This is the left side skin of a white field robot, between its wheel arches, with the operator's controls in it. Datum: robot's middle, at ground level; x left, y rearward, z up.

- Inner edge: it lies on a 30 mm aluminium hoop at x = 239. Seen from the side the shell has a flat crown at z = 768, then bends down at 333 mm radius from y = ±200. M5 threads sit 60, 155 and 310 mm along this curve, each way. Covers 2 mm thick lap over the edge as far as x = 256; the curve is their outer face, and the skin lies under them.
- Ends: corner skins pass underneath at 430 mm along the curve and are riveted there.
- Wheels: 500 mm diameter, at y = ±275, z = 250, rising 25 mm. The front tyre, from x = 304 to 412 and rounded off to 480 mm diameter at these edges, also steers up to 38 degrees about an upright axis at x = 250.
- Controls for 22 mm holes, on one flat face, at (y, z): (0, 634), (±30, 592), (±30, 546), (±30, 498).

Sun, rain, and 40 degrees of temperature swing. Three a year.

A double-curved skin in threes a year points to vacuum forming: one simple mould, then a router and a drill. ASA stands sunlight without paint. The skin is 3 mm thick.

The controls need a flat face, so a pointed recess is sunk between the arches, with its floor at x = 352. Its walls lean 35 degrees and the inner flange 1.2, so the sheet leaves the mould. Ridges at the recess and the arch lips are rounded to 7 mm outside. The corners where the recess walls meet the floor, and each other at the top, are rounded to 3 mm outside and 6 mm inside: a formed sheet is weak in a sharp corner.

The arches are cut at 304 mm radius. With the wheel straight and 25 mm up, about 29 mm is left to the tyre. At full lock and 25 mm up, the front tyre comes closest to the edge of the recess floor, and clears it by about 11 mm.

Heat moves the skin against its metal hoop. The end screws are about 616 mm apart: 616 x 0.00007 x 40 = 1.7 mm, or 0.9 at each end. The M5 screws therefore pass 8 mm holes, with 1.5 mm of play each way. Seven 3.3 mm rivet holes close each seam, and seven 22.3 mm holes take the controls.

CAD program (build123d, mm):

```python
"""Left flank."""

from bisect import bisect
from functools import cache
from math import copysign, cos, degrees, radians, sin, tan
from build123d import *

RIVET_HOLE = 3.3
CROWN_Z, CROWN_FLAT = 768, 200
SHOULDER_R, SHOULDER_TURN = 333, 60
END_R = 1600
COVER_T, COVER_HALF = 2, 256
SHELL_T, SHELL_EDGE, SHELL_PLAY = 3, 226, 0.05
FLANGE_DRAFT = 1.2
FALL_TO = (0, 0, -200)
FALL_X = (SHELL_EDGE, COVER_HALF, 275, 300, 330, 360, 385, 405, 418, 428)
FALLS = {
    0: (0, 0, 5, 23, 51, 88, 127, 164, 194, 228),
    150: (0, 0, 5, 25, 55, 94, 133, 170, 201, 238),
    300: (0, 0, 6, 28, 60, 98, 135, 171, 205, 250),
    400: (0, 0, 6, 24, 50, 82, 115, 149, 187, 240),
    500: (0, 0, 5, 19, 37, 58, 81, 109, 150, 210),
    600: (0, 0, 5, 17, 33, 50, 66, 86, 116, 170),
    700: (0, 0, 5, 16, 30, 45, 60, 78, 100, 140),
    800: (0, 0, 5, 16, 30, 45, 61, 79, 99, 130),
    925: (0, 0, 5, 18, 34, 53, 73, 96, 119, 148),
    1050: (0, 0, 5, 20, 40, 63, 88, 116, 141, 170),
}
SEAM_AT = 430
LAP = 24
ARCH_Y, ARCH_Z, ARCH_R = 272, 250, 304
RECESS_TIP = 392
LIP_X, LIP_LEAN = 401, 50
RECESS_X, RECESS_APEX, RECESS_SLOPE, RECESS_DRAFT = 352, 672, 42, 35
RECESS_R = 3  # outside, in the recess's corners: a formed sheet is weak in a sharp one


def smooth(places, values, at):
    """The value at a place, on a curve through the given ones that never overshoots them."""
    rates = [(b - a) / (v - u) for a, b, u, v in zip(values, values[1:], places, places[1:])]
    slopes = [rates[0], *(2 * p * q / (p + q) if p * q > 0 else 0 for p, q in zip(rates, rates[1:])), rates[-1]]
    k = min(max(bisect(places, at) - 1, 0), len(rates) - 1)
    h = places[k + 1] - places[k]
    t = (at - places[k]) / h
    return (1 + 2 * t) * (1 - t) ** 2 * values[k] + t * (1 - t) ** 2 * h * slopes[k] + t * t * (3 - 2 * t) * values[k + 1] + t * t * (t - 1) * h * slopes[k + 1]


SHOULDER_END = CROWN_FLAT + SHOULDER_R * radians(SHOULDER_TURN)


def lean(s):
    """How far the profile has turned down, in degrees, s behind the middle of the crown."""
    s = abs(s)
    return degrees((min(max(s, CROWN_FLAT), SHOULDER_END) - CROWN_FLAT) / SHOULDER_R + max(s - SHOULDER_END, 0) / END_R)


def profile(s, depth=0, x=0):
    """The point s along the profile (negative: toward the front) and depth under it."""
    a, b = radians(min(lean(s), SHOULDER_TURN)), radians(lean(s))
    y = min(abs(s), CROWN_FLAT) + SHOULDER_R * sin(a) + END_R * (sin(b) - sin(a)) - depth * sin(b)
    z = CROWN_Z - SHOULDER_R * (1 - cos(a)) - END_R * (cos(a) - cos(b)) - depth * cos(b)
    return Vector(x, copysign(y, s), z)


def on_profile(s, depth=0, x=0):
    """A place on the profile, with z pointing out of the shell."""
    return Location(profile(s, depth, x), (-copysign(lean(s), s), 0, 0))


def skin(x, s):
    """A point of the left side's outer skin, which starts under the end cover."""
    rows = [smooth(FALL_X, row, x) for row in FALLS.values()]
    places = list(FALLS)
    fall = smooth([-places[1], *places], [rows[1], *rows], abs(s))
    start = profile(s, COVER_T + SHELL_PLAY + (x - SHELL_EDGE) * tan(radians(FLANGE_DRAFT)))
    return start + (Vector(FALL_TO) - start).normalized() * fall + Vector(x, 0, 0)


def skin_normal(x, s):
    return (skin(x + 4, s) - skin(x - 4, s)).cross(skin(x, s + 4) - skin(x, s - 4)).normalized()


def under_skin(x, s, depth):
    """The point of the section at x that lies depth under the skin."""
    outer = x
    for _ in range(4):
        outer = x + depth * skin_normal(outer, s).X
    point = skin(outer, s) - skin_normal(outer, s) * depth
    return Vector(x, point.Y, point.Z)


SECTIONS_X = (218, 222, 228, 236, 244, 252, 260, 268, 277, 288, 300, 315, 332, 350, 368, 384, 397, 408, 417, 424)


def side_body(stations, depth):
    """The left side as a solid between the first and last station; depth(x, s) is how far its face lies under the skin."""
    sections = []
    for x in SECTIONS_X:
        points = [under_skin(x, s, depth(x, s)) for s in stations]
        heel = Vector(FALL_TO) + Vector(x, 0, 0)
        ends = [heel + (p - heel).normalized() * 400 for p in (points[-1], points[0])]
        back = Wire.make_polygon([points[-1], *ends, points[0]], close=False)
        sections.append(Wire([Edge.make_spline(points, parameters=[float(s) for s in stations]), *back.edges()]))
    return Solid.make_loft(sections)


def arch_funnel(y, depth, foot=8):
    """What a wheel arch and its turned-in lip take out of a body that lies depth under the skin."""
    spread = tan(radians(LIP_LEAN))
    radius = ARCH_R + depth / cos(radians(LIP_LEAN))
    return Solid.make_cone(radius - foot * spread, radius + 40 * spread, foot + 40, Plane((LIP_X - foot, y, ARCH_Z), z_dir=(1, 0, 0)))


def recess(depth=0):
    """The pointed recess between the arches, for a body that lies depth under the skin."""
    draft, slope = radians(RECESS_DRAFT), radians(RECESS_SLOPE)
    sections = []
    for rise in (-depth, 90):
        apex = RECESS_APEX + (rise * tan(draft) + depth / cos(draft)) / cos(slope)
        foot = (apex - ARCH_Z) / tan(slope)
        sections.append(Wire.make_polygon([(RECESS_X + rise, 0, apex), (RECESS_X + rise, foot, ARCH_Z), (RECESS_X + rise, -foot, ARCH_Z)]))
    hollow = Solid.make_loft(sections, ruled=True)
    # The three edges that meet at the top of the floor
    corners = [edge for edge in hollow.edges() if (edge @ 0.5).Z > ARCH_Z + 1 and (edge @ 0.5).X < RECESS_X + 89]
    return hollow.fillet(RECESS_R + depth, corners)


def ray(s, fall):
    """The point, seen from the side, that lies fall from the station s toward FALL_TO."""
    start = profile(s, COVER_T)
    point = start + (Vector(FALL_TO) - start).normalized() * fall
    return point.Y, point.Z


RIDGE_R = 7
FLANK_RIDGES = [(410, 290, 565), (390, 95, 620), (405, 195, 550)]
FLANK_STATIONS = range(-480, 481, 30)


def blended(body, depth, ridges):
    """The body with round ridges where its skin turns in to a lip or the recess; ridges are points near them."""
    edges = [min(body.edges(), key=lambda edge: (edge @ 0.5 - near).length) for near in map(Vector, ridges)]
    return body.solid().fillet(RIDGE_R - depth, edges)


@cache
def flank_body(depth):
    body = side_body(FLANK_STATIONS, lambda x, s: depth).cut(recess(depth), arch_funnel(ARCH_Y, depth), arch_funnel(-ARCH_Y, depth))
    return blended(body, depth, [(x, side * y, z) for side in (1, -1) for x, y, z in FLANK_RIDGES])


def flank_outline():
    with BuildSketch() as outline:
        Polygon(FALL_TO[1:], ray(SEAM_AT, -120), ray(-SEAM_AT, -120), align=None)
        with Locations((ARCH_Y, ARCH_Z), (-ARCH_Y, ARCH_Z)):
            Circle(ARCH_R, mode=Mode.SUBTRACT)
        Rectangle(4 * ARCH_Y, 2 * RECESS_TIP, mode=Mode.SUBTRACT)
    return outline.sketch


@cache
def trimmed(body, outline):
    with BuildPart() as shell:
        add(body(0))
        add(body(SHELL_T), mode=Mode.SUBTRACT)
        extrude(Plane.YZ.offset(SHELL_EDGE) * outline(), amount=220, dir=(1, 0, 0), mode=Mode.INTERSECT)
    return shell.part


SCREW_X = 239
CROWN_SCREW_AT, HEM_SCREW_AT, SKIRT_SCREW_AT = 60, 938, 968
PANEL_SCREWS_AT = (155, 310, 465, 615, 765, 905, HEM_SCREW_AT)
HOOP_SCREWS_AT = [side * s for side in (-1, 1) for s in (CROWN_SCREW_AT, *PANEL_SCREWS_AT, SKIRT_SCREW_AT)]
SHELL_HOLE = 8  # 1.5 of play each way under a flanged head, for the welded frame and for heat
RIVETS_X = (304, 320, 335, 349, 362, 374, 385)
RIVETS_AT = SEAM_AT - LAP / 2
PANEL_HOLE = 22.3
LEFT_STOP, START_BUTTON, MAIN_SWITCH = (0, 634), (-30, 592), (30, 592)
SOCKETS = [(y, z) for z in (546, 498) for y in (-30, 30)]


def in_recess(y, z):
    """A place on the floor of the left recess, with z pointing out and y up."""
    return Location(Plane((RECESS_X, y, z), x_dir=(0, 1, 0), z_dir=(1, 0, 0)))


def on_skin(x, s, depth=0):
    normal = skin_normal(x, s)
    return Location(Plane(skin(x, s) - normal * depth, z_dir=normal))


def shell_holes(first, last):
    """(place, diameter) of the screw holes between two stations."""
    return [(on_profile(s, COVER_T, SCREW_X), SHELL_HOLE) for s in HOOP_SCREWS_AT if first < s < last]


def rivet_holes(*sides):
    return [(on_skin(x, side * RIVETS_AT), RIVET_HOLE) for side in sides for x in RIVETS_X]


FLANK_HOLES = shell_holes(-SEAM_AT, SEAM_AT) + rivet_holes(-1, 1)
LEFT_FLANK_HOLES = FLANK_HOLES + [(in_recess(*at), PANEL_HOLE) for at in (LEFT_STOP, START_BUTTON, MAIN_SWITCH, *SOCKETS)]
shell = trimmed(flank_body, flank_outline)
holes = LEFT_FLANK_HOLES

with BuildPart() as part:
    add(shell)
    add([place * Solid.make_cylinder(d / 2, 12, Plane((0, 0, -9), x_dir=(3, 4, 0))) for place, d in holes], mode=Mode.SUBTRACT)

result = part.part
```
